Design the reel that holds the clean tape in a disposable fibre cleaner; 100,000 a year. Tape is pulled off it in short jerks of about 8 to 15 mm, and it must not run on and spill loose turns.

Sizes in mm from its axis, z 0 at the tape's middle and positive to the front. It turns on a fixed post, 4.2 across at the front and 4.0 at the rear. It carries 8.8 m of tape, 3.4 wide and 0.1 thick. A fixed wall stands at radius 21.2. In front, the case offers rub faces at z 3.5 and a ring of 32 saw teeth, root radius 6.5 and 0.6 deep, from z 3.5 to 6.6. Seen from the front, the reel turns clockwise as tape is drawn, and the teeth block it the other way. Behind, spokes at z -2.2 keep the roll from sliding off.

With 8.8 m on a drum of radius 10, the roll reaches √(10² + 8800 x 0.1/π) = 19.5. A flange of 20.5 covers it and stays 0.7 from the fixed wall.

Only the front needs a flange, because the spokes hold the other side. That lets the piece be moulded in acetal with a plain opening tool, parted behind the flange. The drum is cored to a 1.2 wall, and the 4.3 bore runs freely on the post.

To stop overrun, a spring pawl is cut out of the flange's centre. Its arm is 0.8 thick, with 1 wide slots round it, and its nose reaches forward into the case's teeth. It rides over them as tape is drawn, so it brakes the reel without another piece or a felt washer. The nose's free end is bevelled, so the reel drops into place without lifting the pawl by hand. A slit in the drum takes the tape's end. It runs right up to the flange, at z 2, because the tape's front edge lies at z 1.7; a slit that stopped at z 1.1 would be 0.6 short, and the tape would go in only creased.

CAD program (OpenSCAD, mm):

```openscad
// Supply reel.

$fn = 96;
eps = 0.01;

RIB_DRAFT = 0.6;
PLAY = 0.2;
FIT = 0.05;
TAPE_W = 3.4;
TRACK = TAPE_W / 2 + 0.3;
FLANGE_R = 20.5;
FLANGE_T = 1.2;
DRUM_R = 10;
DRUM_BORE = 8.8;
HUB_R = 3.4;
BORE_D = 4.3;
FLANGE_TOP = TRACK + FLANGE_T;
SLOT = 1;
NOSE_AT = 70;
FACE_LEAN = 26;
NOSE_Z = 6;
NOSE_LEAD = 0.7;
CHECK_ROOT = 6.5;
CHECK_ARM = 4.6;
CHECK_THICK = 0.8;
CHECK_START = -5.4;
TOOTH_H = 0.6;
ARM_ROOT = 2.5;
NOSE_HEEL = 1.3;

function polar(r, angle) = [r * cos(angle), r * sin(angle)];

// A block between limits.
module span(x0, x1, y0, y1, z0, z1) {
    translate([x0, y0, z0])
        cube([x1 - x0, y1 - y0, z1 - z0]);
}

// The angle at which a tooth's working face crosses radius r; the face stands square to its pawl.
function face_angle(r, root) = NOSE_AT - (root - r) * tan(FACE_LEAN) / r * 180 / PI;

// Radii of the nose's tip and foot, and the ends of its flanks at the foot.
function nose_tip(root) = root - 0.1;
function nose_foot(root) = nose_tip(root) - TOOTH_H;
function nose_front(root) = polar(nose_foot(root), face_angle(nose_foot(root), root));
function nose_back(root) = polar(nose_foot(root), NOSE_AT + 6);

// Window, arm and nose of a spring pawl that points clockwise.
module pawl_window(root, arm, thick, start) {
    span(start, nose_front(root).x + SLOT, arm - SLOT, arm + thick + SLOT,
         TRACK - eps, FLANGE_TOP + eps);
}

module pawl_blade(root, arm, thick, start) {
    span(start - ARM_ROOT, nose_back(root).x - PLAY, arm, arm + thick, TRACK, FLANGE_TOP);
}

module pawl_nose(root, arm, thick) {
    tip = nose_tip(root);
    point = polar(tip, face_angle(tip, root));
    front = nose_front(root);
    back = nose_back(root);
    heel = back.x - NOSE_HEEL;
    translate([0, 0, TRACK])
        linear_extrude(NOSE_Z - TRACK)
            polygon([[heel, arm + thick], [heel, arm], [front.x, arm], front, point,
                     polar(tip, NOSE_AT + 1), back, [back.x - PLAY, arm + thick]]);
}

// A cone that bevels the free end of a pawl's nose, so that the teeth press it aside as they go together.
module lead_in(end, rise, root) {
    inner = root - TOOTH_H - 0.1;
    rotate_extrude()
        polygon([[inner, end], [root, end + rise], [root, end + eps], [inner, end + eps]]);
}

// Flange, hub, and a drum that is cored up to its web and slit for the tape's end.
module reel(web_z) {
    top = SLOT / 2;  // the slit is as deep as the core, so that the tape's full width enters it
    bottom = top + (TRACK + eps + web_z) * tan(RIB_DRAFT);
    difference() {
        rotate_extrude()
            polygon([[BORE_D / 2, -TRACK], [HUB_R - FIT, -TRACK], [HUB_R, web_z], [DRUM_BORE, web_z],
                     [DRUM_BORE + FIT, -TRACK], [DRUM_R - FIT, -TRACK], [DRUM_R, TRACK], [FLANGE_R, TRACK],
                     [FLANGE_R, FLANGE_TOP], [BORE_D / 2 + FIT, FLANGE_TOP]]);
        translate([0, -DRUM_BORE + 1, 0])
            rotate([90, 0, 0])
                linear_extrude(DRUM_R - DRUM_BORE + 2)
                    polygon([[-bottom, -TRACK - eps], [bottom, -TRACK - eps], [top, web_z], [-top, web_z]]);
    }
}

difference() {
    reel(TRACK);
    mirror([1, 0, 0])
        pawl_window(CHECK_ROOT, CHECK_ARM, CHECK_THICK, CHECK_START);
}

// drag pawl
mirror([1, 0, 0]) {
    pawl_blade(CHECK_ROOT, CHECK_ARM, CHECK_THICK, CHECK_START);
    difference() {
        pawl_nose(CHECK_ROOT, CHECK_ARM, CHECK_THICK);
        lead_in(NOSE_Z, -NOSE_LEAD, CHECK_ROOT);
    }
}
```
